- Carries the hand lever of a plate lifting clamp and turns a crank inside the body.
- Datum: outer face of the side plate, z outward, mm.
- Side plate: 9.53 thick, bore 13.2, in which the shaft turns.
- Crank cheek: from z = -16.38 to -10.03, bore 13, with a 3 mm cross pin at z = -13.2.
- Lever: from z = 6.47 to 15.47, bore 13, with a 3 mm cross pin at z = 10.97, parallel to the other. The lever must be held off the plate at that height.
- Nothing may reach further in than the cheek, because a spring sweeps past there.
- Torque: 8.9 N m, from 100 N on the lever.
- Oiled by hand, not sealed; 1,500 a year.

The spring rules out a shaft right through the clamp, so this is a stub that ends level with the cheek's inner face. It is 31.85 long and 12.95 in diameter, a close fit in cheek and lever and a running fit in the plate.

A collar 19 across and 6 thick fills the space between plate and lever, less 0.5 of play. It sets the lever's height and keeps the shaft from sliding inward; the pinned cheek keeps it from coming out.

The torque loads each end of a cross pin with 8.9 N m / 12.95 mm = 690 N, and the shaft itself sees about 21 MPa in torsion between its cross holes. C45 is ample without hardening. It is turned from both sides of the collar out of 19 mm bar and then cross-drilled twice at one setting, so that the holes are parallel.

The part in CadQuery (millimetres):

```python
"""Lever shaft. z = 0 is the clamp's middle plane, 26.53 inward of the brief's datum; z points outward in both."""

import cadquery as cq

PLATE_T = 9.53
LINK_T = 6.35
GAP, SIDE_PLAY = 34, 0.5  # between the side plates, and beside what moves along them
INNER, OUTER = GAP / 2, GAP / 2 + PLATE_T
LINK_OUT = INNER - SIDE_PLAY
LINK_IN = LINK_OUT - LINK_T  # the crank's cheeks lie level with the links
PIN_CHAMFER = 0.8
SHAFT_HOLE = 13
SHAFT_D = SHAFT_HOLE - 0.05
COLLAR_D = 19.05
DRIVE_PIN_D = 3
ARM_T = 9
LEVER_LEVEL = 33
COLLAR_T, DRIVE_LEVELS = LEVER_LEVEL - OUTER - SIDE_PLAY, (LEVER_LEVEL + ARM_T / 2, LINK_IN + LINK_T / 2, -LINK_IN - LINK_T / 2)


def plain_pin(d, length):
    return cq.Workplane("XY").cylinder(length, d / 2).faces("|Z").edges().chamfer(PIN_CHAMFER)


end = LEVER_LEVEL + ARM_T
holes = DRIVE_LEVELS[:2]

collar = cq.Workplane("XY", origin=(0, 0, LEVER_LEVEL)).circle(COLLAR_D / 2).extrude(-COLLAR_T)
drive_pins = (
    cq.Workplane("YZ")
    .pushPoints([(0, level) for level in holes])
    .circle(DRIVE_PIN_D / 2)
    .extrude(COLLAR_D, both=True)
)

stub = (
    plain_pin(SHAFT_D, end - LINK_IN)
    .translate((0, 0, (LINK_IN + end) / 2))
    .union(collar)
    .cut(drive_pins)
)

result = stub
```
